Design the fixed base of a robot, 300 a year. Datum: turning axis, mounting face.

- **Below:** M20 screws at (166, ±248), (82, ±270), (-168, ±270), (-262, ±248); 16 mm dowels at (-43, ±272).
- **Above:** a reducer's carrier, 260 across, lands at z = 90, held from below by twelve M16 on a 204 circle. Its case turns round it, 300 across down to z = 110 and 347 down to z = 165. The turning head starts at z = 190. A pin under it sweeps radii 210 to 242, down to z = 156.
- **Middle:** a 65 mm cable tube is pressed in. Grease drains downward from the carrier's bore, 75 across.
- **Rear, x = 200:** a box on four M12 (y = ±70, z = 58 and 112) and two 16 mm dowels (y = ±70, z = 85). Cables enter at z = 38, 130 wide.
- **Side:** a 6 mm zero hole, square to the axis, 72° from x toward -y, at z = 164. The turning head has its mate at z = 201; a two-pin gauge joins them in the home pose.

Loads: 14 kN m tilting, 4.9 kN m turning, and 25 kN sideways through the box, or about 75 kN once in a crash.

It is a deep, hollow shape with a well above and cable room below. Grey iron, sand-cast with one core under the skirt, suits that at 300 a year. A weldment would need many plates and still have to be machined.

The reducer sits in a well whose wall is about 3 mm clear of its 347 flange. The carrier lands on a central boss, machined at z = 58 and 90, so the M16 screws clamp 32 mm of iron. From there a floor 30 mm thick leads the load to a skirt that flares out to the eight foot screws. The rim stops at z = 176, under the head, and narrows upward to clear the sweeping pin.

A thick pad at the rear takes the box's screws and dowels, with a 130 x 36 slot for the cables. The drain thread opens beside the tube, and a milled slot joins it to the carrier's bore. Only three sides need milling; the zero hole is drilled in a jig.

The part in build123d (millimetres):

```python
"""Base."""

import math
from dataclasses import dataclass, replace
from functools import cache
from build123d import *

X = Vector(1, 0, 0)
Z = Vector(0, 0, 1)
DRAFT = 1.5
STOCK = 3  # left on a casting's faces for machining
LEAD = 0.5  # lead-in chamfer
SLIP = 0.04  # taken off a spigot that slides into its seat
PITCH = {3: 0.5, 4: 0.7, 5: 0.8, 6: 1, 8: 1.25, 10: 1.5, 12: 1.75, 16: 2, 20: 2.5}
CLEAR = {3: 3.4, 4: 4.5, 5: 5.5, 6: 6.6, 8: 9, 10: 11, 12: 13.5, 16: 17.5, 20: 22}
CORE = {3: 2.5, 4: 3.3, 5: 4.2, 6: 5, 8: 6.8, 10: 8.5, 12: 10.2, 16: 14, 20: 17.5}
BLEND = 5  # where two walls of a casting meet
RUN_OUT = 3  # pitches of drilled hole under a blind thread


def square_to(at, way):
    """The plane through a point, facing one way along an axis."""
    return Plane(Vector(at), x_dir=Z if abs(way.X) > 0.1 else X, z_dir=way)


def on(at, way, spin=0):
    """The place of a piece whose z points that way."""
    return Location(square_to(at, way)) * Rot(0, 0, spin)


def polar(r, angle):
    return r * math.cos(math.radians(angle)), r * math.sin(math.radians(angle))


def ring(at, way, r, count, first=0):
    """A bolt circle."""
    return tuple(square_to(at, way).from_local_coords(polar(r, first + k * 360 / count)) for k in range(count))


def grid(at, way, w, h):
    """Four points at the corners of a rectangle."""
    return tuple(square_to(at, way).from_local_coords((u * w / 2, v * h / 2)) for u, v in ((1, 1), (-1, 1), (-1, -1), (1, -1)))


@dataclass(frozen=True)
class Holes:
    """Like holes that start on a face; way points out of that face."""
    at: tuple
    way: Vector
    d: float
    depth: float
    kind: str = "plain"  # plain, tapped or reamed
    through: bool = True
    head: tuple = ()  # counterbore: diameter and depth
    fine: float = 0  # pitch of a fine thread
    jig: bool = False  # a jig's drill has a point of 118 degrees, not 140, and its reamer goes to the bottom

    @property
    def sunk(self):
        return self.head[1] if self.head else 0

    def outline(self):
        r = self.d / 2
        mouth = [(self.head[0] / 2, 0), (self.head[0] / 2, -self.head[1]), (r, -self.head[1])] if self.head else [(r, 0)]
        if self.through:
            return [(0, 0), *mouth, (r, -self.depth), (0, -self.depth)]
        core = (self.d - self.fine if self.fine else CORE[self.d]) / 2 if self.kind == "tapped" else r - 0.1 * (self.kind == "reamed")
        floor = self.depth + self.run_out()
        below = [(core, -self.depth), (core, -floor)] if self.kind != "plain" else []
        return [(0, 0), *mouth, (r, -self.depth), *dict.fromkeys(below), (0, -floor - core / math.tan(math.radians((118 if self.jig else 140) / 2)))]

    def run_out(self):
        return {"tapped": RUN_OUT * (self.fine or PITCH.get(self.d, 0)), "reamed": 0 if self.jig else 1.5, "plain": 0}[self.kind]


def tapped(at, way, size, depth, through=False, fine=0):
    return Holes(tuple(map(Vector, at)), way, size, depth, "tapped", through, fine=fine)


def reamed(at, way, d, depth, through=False, **more):
    return Holes(tuple(map(Vector, at)), way, d, depth, "reamed", through, **more)


def zero_hole(at, way):
    """Each axis has one on both of its links. They are in line in the home pose, where a two-pin gauge masters the encoder.."""
    return reamed([at], way, 6, 6, jig=True)


def passing(holes, grip, head=()):
    """The clearance holes of the piece, grip thick, that is screwed onto these tapped holes."""
    return Holes(tuple(p + holes.way * grip for p in holes.at), holes.way, CLEAR[holes.d], grip, head=head)


def spot(place, *point):
    return (place * Pos(*point)).position


def heading(place, way=Z):
    return spot(place, way) - place.position


def moved(holes, place):
    """The holes of one piece in the coordinates of the piece that it stands on."""
    return replace(holes, at=tuple(spot(place, p) for p in holes.at), way=Vector(*map(round, heading(place, holes.way))))


def spot_faces(holes, d, above=10):
    return tuple(seat(p, holes.way, (d, 0), above=above) for p in holes.at)


@dataclass(frozen=True)
class Seat:
    """A stepped bore from a face: (diameter, depth, lead-in) for each step. A depth of 0 faces the stock off."""
    at: Vector
    way: Vector
    steps: tuple
    above: float = 10

    def outline(self):
        points, top = [(0, self.above)], self.above
        for d, depth, lead in self.steps:
            points += [(d / 2 + lead, top), (d / 2, top - lead)] if lead else [(d / 2, top)]
            points.append((d / 2, -depth))
            top = -depth
        return points + [(0, top)]


def seat(at, way, *steps, above=10):
    return Seat(Vector(at), way, tuple((*s, 0)[:3] for s in steps), above)


@dataclass(frozen=True)
class Pocket:
    """A milled rectangle with round corners. A depth of 0 faces the stock off."""
    at: Vector
    way: Vector
    w: float
    h: float
    r: float
    depth: float = 0
    above: float = 10
    spin: float = 0
    lead: float = 0


def spun(points):
    """The solid of revolution about z of an outline (r, z)."""
    with BuildPart() as solid:
        with BuildSketch(Plane.XZ):
            Polygon(*points, align=None)
        revolve(axis=Axis.Z)
    return solid.part


def milled(pocket):
    with BuildPart() as solid:
        with BuildSketch(Plane.XY.offset(-pocket.depth)) as floor:
            (SlotOverall(pocket.w, pocket.h) if 2 * pocket.r == pocket.h else RectangleRounded(pocket.w, pocket.h, pocket.r))
        extrude(amount=pocket.depth + pocket.above)
        if pocket.lead:
            extrude(Pos(0, 0, -pocket.lead) * floor.sketch_local, pocket.lead, taper=-45)
    return solid.part


def machined(feature):
    """What a seat, a pocket or a set of holes takes out of a piece."""
    if isinstance(feature, Pocket):
        return [on(feature.at, feature.way, feature.spin) * milled(feature)]
    cutter = spun(feature.outline())
    return [on(p, feature.way) * cutter for p in (feature.at if isinstance(feature, Holes) else [feature.at])]


def machine(*features):
    """Cuts features into the piece that is being built."""
    add([cutter for feature in features for cutter in machined(feature)], mode=Mode.SUBTRACT)


@dataclass(frozen=True)
class Round:
    """A turned piece from z = start up: (diameter, length) of each step, outside and inside."""
    outside: tuple
    inside: tuple = ()
    lead: float = LEAD
    start: float = 0

    @property
    def length(self):
        return sum(length for _, length in self.outside)

    def flank(self, steps, out):
        """One side of the section, with a lead-in on every edge that stands out."""
        points, z = [], self.start
        for k, (d, length) in enumerate(steps):
            low, high = (min(self.lead, out * (d - steps[n][0]) / 4) if 0 <= n < len(steps) else self.lead for n in (k - 1, k + 1))
            r = d / 2
            points += [(r - out * low, z), (r, z + low)] if low > 0.2 and d else [(r, z)]
            points += [(r, z + length - high), (r - out * high, z + length)] if high > 0.2 and d else [(r, z + length)]
            z += length
        return points

    def outline(self):
        return self.flank(self.outside, 1) + self.flank(self.inside or ((0, self.length),), -1)[::-1]


def hull(*circles):
    """The outline of a belt round circles (u, v, r), taken anticlockwise; a negative r is a hollow."""
    touch = []
    for (u0, v0, r0), (u1, v1, r1) in zip(circles, circles[1:] + circles[:1]):
        angle = math.atan2(v1 - v0, u1 - u0) - math.acos((r0 - r1) / math.hypot(u1 - u0, v1 - v0))
        normal = Vector(math.cos(angle), math.sin(angle))
        touch.append((Vector(u0, v0) + normal * r0, Vector(u1, v1) + normal * r1))
    edges = []
    for (a, b), (c, _) in zip(touch, touch[1:] + touch[:1]):
        edges += [Edge.make_line(a, b), Edge.make_tangent_arc(b, b - a, c)]
    return Face(Wire(edges))


def outline(*corners):
    """A polygon (u, v, r), taken anticlockwise, with each corner rounded."""
    circles = []
    for before, (u, v, r), after in zip(corners[-1:] + corners[:-1], corners, corners[1:] + corners[:1]):
        a, b = (Vector(before[0] - u, before[1] - v).normalized(), Vector(after[0] - u, after[1] - v).normalized())
        centre = Vector(u, v) + (a + b).normalized() * r / math.sin(math.radians(a.get_angle(b)) / 2)
        circles.append((centre.X, centre.Y, math.copysign(r, b.cross(a).Z)))
    return hull(*circles)


def frame(u0, u1, v0, v1, r):
    return (u0, v0, r), (u1, v0, r), (u1, v1, r), (u0, v1, r)


def oblong(u0, u1, v0, v1, r):
    return outline(*frame(u0, u1, v0, v1, r))


def disc(u, v, r):
    return Face(Wire.make_circle(r, Plane((u, v, 0))))


def pad(plane, face, height, edge=0, draft=DRAFT):
    """A drafted boss on a plane, with a round top edge. A negative height grows it backward."""
    way = plane.z_dir * math.copysign(1, height)
    base = plane * face if height > 0 else -(plane * face)
    with BuildPart() as boss:
        extrude(base, abs(height), dir=way, taper=draft)
        if edge:
            fillet(boss.faces().sort_by(Axis(plane.origin, way))[-1].edges(), edge)
    return boss.part


def cone(at, way, *stations, edge=0):
    """A cast round through stations (radius, distance), with rounded steps."""
    with BuildPart() as solid:
        with BuildSketch(Plane.XZ) as section:
            Polygon((0, stations[0][1]), *stations, (0, stations[-1][1]), align=None)
            if edge:
                fillet([v for v in section.vertices() if v.X > 0 and v.Y != stations[0][1]], edge)
        revolve(axis=Axis.Z)
    return on(at, way) * solid.part


def grease_port(at, way, depth, through=True):
    """Every reducer has its inlet on one side and its outlet on the other. Its room is filled after assembly: first until grease stands at the vent, which is then plugged, and then until it stands at the outlet."""
    return tapped([at], way, 10, depth, through, fine=1)


@dataclass(frozen=True)
class Reducer:
    """The case's mounting face lies on z = 0, and the carrier's output face looks up."""
    size: str
    name: str
    kg: float
    ratio: float
    flange: tuple  # diameter and thickness
    pilot: tuple  # diameter and length
    barrel: tuple  # diameter of the case beyond its flange, and its height over the mounting face
    output: tuple  # diameter and height of the carrier
    case_bolts: tuple  # size, count, radius
    output_holes: tuple
    bore: tuple  # of the carrier, from its back
    sleeve: Round  # the input
    sleeve_holes: tuple = ()
    keyed: tuple = ()  # the input's key, bore, and the ends of its keyway

    @property
    def holes(self):
        size, count, r = self.case_bolts
        return tapped(ring((0, 0, 0), Z, r, count, 180 / count), Z, size, round(2.25 * size))


def output_ring(z, size, count, r, depth, first=0):
    return tapped(ring((0, 0, z), Z, r, count, first), Z, size, depth)


S_WHEEL_CIRCLE = 56  # radius of the threads in the reducer's input
S_WHEEL_HOLES = tapped(ring((0, 0, -96), -Z, S_WHEEL_CIRCLE, 6), -Z, 6, 10, True)
S_UNIT = Reducer("S", "hollow cycloidal reducer 200C, 34.86:1, 1960 N m rated, sealed, with main bearings", 55, 34.86, (347, 25), (310, 12), (300, 80), (260, 100), (12, 12, 164),
                 (output_ring(100, 16, 12, 102, 28, 15),), ((81, 74), (75, 38)), Round(((76 - SLIP, 3), (124, 10), (80, 146)), ((70, 159),), start=-99), (S_WHEEL_HOLES,))
TOP_T = 29.5
BASE_BOLTS = ((166, -248), (166, 248), (82, 270), (-168, 270), (-262, 248), (-262, -248), (-168, -270), (82, -270))
BASE_HOLES = tapped([(x, y, 0) for x, y in BASE_BOLTS], Z, 20, TOP_T, True)
BASE_DOWELS = reamed([(-43, y, 0) for y in (-272, 272)], Z, 16, 20, jig=True)  # keep the taught points when the robot is refitted
FOOT_H, FOOT_R, FOOT_SEAT = 31, 30, 28
SKIRT = ((20, (-254, 194, -242, 242, 120)), (176, (-190, 190, -190, 190, 180)))  # height, and outline there
UNDERSIDE = ((-STOCK, (-231, 170, -218, 218, 100)), (66, (-212, 166, -203, 203, 120)))
SKIRT_RIB = ((128, 226, 20), (96, 160, 16))  # x, y and radius at the foot and at the rim
S_MOUNT = 190  # underside of the turning head
S_FLOOR = S_MOUNT - S_UNIT.output[1]
WELL_R, WELL_FLOOR, BOSS_R, BOSS_Z = 174, 96, 120, 58
BOX_X = 200
BOX_HALF = 108
BOX_TOP = 140
CABLE_Z = 38
TUBE_END = 65
S_PLACE = on((0, 0, S_MOUNT), -Z)
BOX_SEAT_Z, BOX_SEAT_W = 85, 140  # four screws of class 12.9 and two hardened dowels lead the box's sideways load into the base
BOX_HOLES = tapped(grid((BOX_X, 0, BOX_SEAT_Z), X, 54, BOX_SEAT_W), X, 12, 21)
BOX_DOWELS = reamed([(BOX_X, k * BOX_SEAT_W / 2, BOX_SEAT_Z) for k in (-1, 1)], X, 16, 20)
S_DRAIN = grease_port((-42, 0, BOSS_Z), -Z, S_FLOOR - BOSS_Z)  # under the S reducer, so that new grease passes right through it
DRAIN_SLOT = Pocket(Vector(S_DRAIN.at[0].X, 0, S_FLOOR), Z, 14, 12, 5, 3, 0)  # joins it to the carrier's bore
S_ZERO_ANGLE = -72
BASE_ZERO = zero_hole((*polar(199, S_ZERO_ANGLE), 164), Vector(*polar(1, S_ZERO_ANGLE)))
FOOT_HOLES = passing(BASE_HOLES, FOOT_SEAT)
CARRIER_HOLES = passing(moved(S_UNIT.output_holes[0], S_PLACE), S_FLOOR - BOSS_Z)
CABLE_SLOT = Pocket(Vector(BOX_X, 0, CABLE_Z), X, 130, 36, 18, 40, 1, 90)
DRAINS = Holes(ring((0, 0, WELL_FLOOR), Z, 152, 4, 45), Z, CLEAR[8], WELL_FLOOR - UNDERSIDE[1][0])  # drain the well, and hold the casting on the mill
BOX_FACE = Pocket(Vector(BOX_X, 0, 76), X, 190, 250, 10, above=12)
BASE_CUTS = (
    Pocket(Vector(-45, 0, 0), -Z, 520, 620, 10), seat((0, 0, BOSS_Z), -Z, (2 * BOSS_R - 4, 0), above=6), CARRIER_HOLES, S_DRAIN, replace(BASE_DOWELS, way=-Z, depth=FOOT_H, through=True),
    seat((0, 0, WELL_FLOOR), Z, (S_UNIT.output[0], WELL_FLOOR - S_FLOOR, 1), (TUBE_END, WELL_FLOOR - BOSS_Z, 1), above=0), DRAIN_SLOT,
    *spot_faces(FOOT_HOLES, 42), FOOT_HOLES,
    BOX_FACE, CABLE_SLOT, BOX_HOLES, BOX_DOWELS)


def tapering(*levels):
    """A ruled solid through rounded rectangles, each at its height."""
    with BuildPart() as solid:
        loft([Pos(0, 0, z) * oblong(*size) for z, size in levels], ruled=True)
    return solid.part


@cache
def base_casting():
    parting = Plane.XY.offset(-STOCK)
    (foot_z, _), (rim_z, _) = SKIRT
    with BuildPart() as base:
        add(pad(parting, hull(*((x, y, FOOT_R) for x, y in BASE_BOLTS)), FOOT_H + STOCK, 6, 3))
        add(tapering(*SKIRT))
        fillet(base.edges(Select.NEW).filter_by_position(Axis.Z, FOOT_H - 1, FOOT_H + 1).filter_by(lambda e: e.center().X < 150), 5)
        for hand in (1, -1):
            loft([Pos(0, 0, z) * disc(x, hand * y, r) for z, (x, y, r) in zip((foot_z, rim_z - 12), SKIRT_RIB)])
        add(pad(parting, oblong(100, BOX_X + 2 * STOCK, -BOX_HALF - 8, BOX_HALF + 8, 12), BOX_TOP + 10, 5))
        add(cone((0, 0, 0), -Z, (WELL_R + 3, -rim_z - 1), (WELL_R, -WELL_FLOOR), edge=BLEND), mode=Mode.SUBTRACT)
    return base.part


@cache
def base_core():
    with BuildPart() as room:
        add(tapering(*UNDERSIDE))
        add(cone((0, 0, 0), Z, (BOSS_R, BOSS_Z - STOCK), (BOSS_R + 10, WELL_FLOOR)), mode=Mode.SUBTRACT)
    return room.part


@cache
def make_base():
    with BuildPart() as base:
        add(base_casting())
        add(base_core(), mode=Mode.SUBTRACT)
        for cut in (DRAINS, *BASE_CUTS, BASE_ZERO):
            machine(cut)
    return base.part


def xyz(v):
    return [round(c, 4) for c in v]


RUBBER = "black rubber"


def along(link, place, *points):
    return [(link, spot(place, p)) for p in points]


def route(d, finish, corners, widest=400):
    """A cable along straight runs, with each corner rounded as widely as they allow."""
    points = [p for _, p in corners]
    runs = [b - a for a, b in zip(points, points[1:])]
    turns = [0, *(math.tan(math.radians(a.get_angle(b)) / 2) for a, b in zip(runs, runs[1:])), 0]
    through = [(corners[0][0], points[0], runs[0])]
    for k in range(1, len(runs)):
        radius = min(widest, *(runs[n].length / (turns[n] + turns[n + 1] + 1e-9) for n in (k - 1, k)))
        for run, way in ((runs[k - 1], -1), (runs[k], 1)):
            point = points[k] + run.normalized() * way * radius * turns[k]
            if min((point - through[-1][1]).length, (point - points[-1]).length) > 3:
                through.append((corners[k][0], point, run))
    through.append((corners[-1][0], points[-1], runs[-1]))
    return {"d": d, "finish": finish, "through": [[link, [round(c, 1) for c in point], xyz(run.normalized())] for link, point, run in through]}


def plugged(link, socket, plug, run):
    """The last straight of a cable, into its plug."""
    return along(link, socket, (0, 0, plug.length + run), (0, 0, plug.length))


def lead(link, frame_, servo, place, plug, run, box, *points):
    """From a motor's plug to its gland on a junction box."""
    return route(plug.cable, RUBBER, plugged(link, frame_ * place * servo.socket(plug), plug, run)[::-1] + along(link, frame_, *points) + along(link, frame_ * box, (0, 0, 3.2 * plug.cable), (0, 0, 0)))


result = make_base()
```
